The nose of a 3.8 kg robot vacuum rests on a caster. This part holds its roller and swivels without end.

Heights are from the floor, radii from the swivel's axis. The caster turns in a round well in the ABS chassis, radius 24.3 mm, with its roof at 34.5 mm. A 9 mm thrust face hangs from the roof to 33.4 mm, and a 4 mm steel stem runs up through it; your part must hold that stem firmly. The stem's head takes the space from 23.7 to 25 mm. The roller is 24 mm across and 19 mm wide, and turns on a 3 mm steel pin, 26 mm long.

If the nose drops off a step, the whole 37 N lands here. Edges of rugs and door strips pass beneath. There is grit and damp, and no grease. We build 200,000 a year.

The fork's top rubs on the chassis under load, dry, so I mould it in acetal. The thrust face is 9 mm across, and 37 N on its 50 mm² is 0.74 MPa.

The outside is a cup, part of a sphere of 23 mm radius, from 25 mm down to 7.5 mm. In front of the roller a rug's edge meets this slope instead of a corner; behind, the roller's box stands out of it. The cup is hollow, with a 2 mm wall.

The roller's axle lies 8.5 mm behind the swivel. That trail makes it follow, and the fork still ends 23.2 mm from the axis, inside the well. The roller has 0.7 mm on each side and 1 mm above.

The stem is pressed into a 3.94 mm hole, through a boss that rises to 33.3 mm. The pin is pressed into 2.95 mm holes, about 2.6 mm deep on each side: 18.5 N / (3 × 2.6 mm) = 2.4 MPa. The mould needs a slide for each of these two holes.

The part in build123d (millimetres):

```python
"""Caster fork."""

import functools
import math
from build123d import *

DRAFT = 1
DEEP_DRAFT = 0.6
THIN_ROOT = 0.9
SIDES = (1, -1)  # left, right
CASTER_R = 23
CASTER_TRAIL = 8.5
CASTER_WHEEL_R = 12
CASTER_WHEEL_W = 19
FORK_RIM = 25
FORK_TOP = 33.3
STEM_D = 4


def outline(*corners):
    """A polygon; a corner's third number is its radius."""
    with BuildSketch(mode=Mode.PRIVATE) as sketch:
        Polygon(*[corner[:2] for corner in corners], align=None)
        for x, y, radius in (corner for corner in corners if len(corner) > 2 and corner[2]):
            fillet(sketch.vertices().sort_by_distance((x, y, 0))[0], radius)
    return sketch.sketch


def rect(x0, x1, y0, y1, radius=0):
    return outline((x0, y0, radius), (x1, y0, radius), (x1, y1, radius), (x0, y1, radius))


def discs(diameter, *places):
    with BuildSketch(mode=Mode.PRIVATE) as sketch:
        with Locations(*[tuple(place[:2]) for place in places or [(0, 0)]]):
            Circle(diameter / 2)
    return sketch.sketch


def prism(sketches, start, end, draft=0, axis="z", mode=Mode.PRIVATE):
    """Extrudes from start to end on an axis, narrowing by the draft. Sketches are in (x, y), (y, z) or (x, z)."""
    plane, sign = {"x": (Plane.YZ, 1), "y": (Plane.XZ, -1), "z": (Plane.XY, 1)}[axis]
    way = plane.z_dir * math.copysign(1, sign * (end - start))
    faces = [plane.offset(sign * start).location * face for sketch in (sketches if isinstance(sketches, list) else [sketches]) for face in sketch.faces()]
    faces = [face if face.normal_at().dot(way) > 0 else -face for face in faces]
    return extrude([Face(face.outer_wire(), face.inner_wires()) if draft else face for face in faces], abs(end - start), way, taper=draft, mode=mode)


pad = functools.partial(prism, mode=Mode.ADD)
pocket = functools.partial(prism, mode=Mode.SUBTRACT)


def level(*heights):
    """Picks the edges that lie at one of the heights."""
    return lambda edge: any(all(abs((edge @ t).Z - z) < 1e-3 for t in (0, 0.4, 1)) for z in heights)


def eased(solids, z, radius):
    """A body or a cutter with its edges at one height rounded."""
    return [solid.fillet(radius, solid.edges().filter_by(level(z))) for solid in solids.solids()]


def inside_corners():
    """The edges at which two faces of the piece in hand meet in a sharp hollow."""
    sides = {}
    for face in faces():
        for edge in face.edges():
            sides.setdefault(edge, []).append((face.normal_at(edge @ 0.5), edge % 0.5))
    return ShapeList(edge for edge, ((one, along), *others) in sides.items() if others and one.cross(others[0][0]).dot(along) < -0.3)


def caster_pin_holes(side):
    return prism(discs(2.95, (CASTER_TRAIL, CASTER_WHEEL_R)), side * (CASTER_WHEEL_W / 2), side * (CASTER_R + 2), axis="x")


half, low, y0, y1 = CASTER_WHEEL_W / 2 + 0.7, 7.5, CASTER_TRAIL - CASTER_WHEEL_R - 0.9, CASTER_TRAIL + CASTER_WHEEL_R + 0.7
bowl = lambda r: revolve(Plane.XZ.location * (discs(2 * r, (0, FORK_RIM)) & rect(0, 30, low, FORK_RIM)).face(), Axis.Z, mode=Mode.PRIVATE)
hood = lambda wall: outline((-half - wall, y0 - wall, 4 + wall), (half + wall, y0 - wall, 4 + wall), (half + wall, y1 + wall / 2, 7 + wall), (-half - wall, y1 + wall / 2, 7 + wall))
with BuildPart() as fork:
    add(bowl(CASTER_R))
    add(bowl(CASTER_R + 0.7) & prism([rect(x - 0.6, x + 0.6, -CASTER_R + 2, y0 - 3) for x in (-8, 0, 8)], FORK_RIM, low, DEEP_DRAFT))
    pad(hood(3.2), FORK_RIM, low, DRAFT)
    add((bowl(CASTER_R - 2) & prism(discs(60), low + 2, FORK_RIM)) - prism(hood(2.6), low, FORK_RIM, DRAFT), mode=Mode.SUBTRACT)
    pad(hood(2), FORK_RIM, FORK_RIM + 2)
    pad(discs(9), FORK_RIM + 2, FORK_TOP, DRAFT)
    fillet(inside_corners().filter_by(level(FORK_RIM + 2)), THIN_ROOT)
    add(eased(prism(hood(0), low, FORK_RIM, DEEP_DRAFT), FORK_RIM, THIN_ROOT), mode=Mode.SUBTRACT)
    pocket(discs(STEM_D - 0.06), FORK_RIM, FORK_TOP)
    add([caster_pin_holes(side) for side in SIDES], mode=Mode.SUBTRACT)

result = fork.part
```
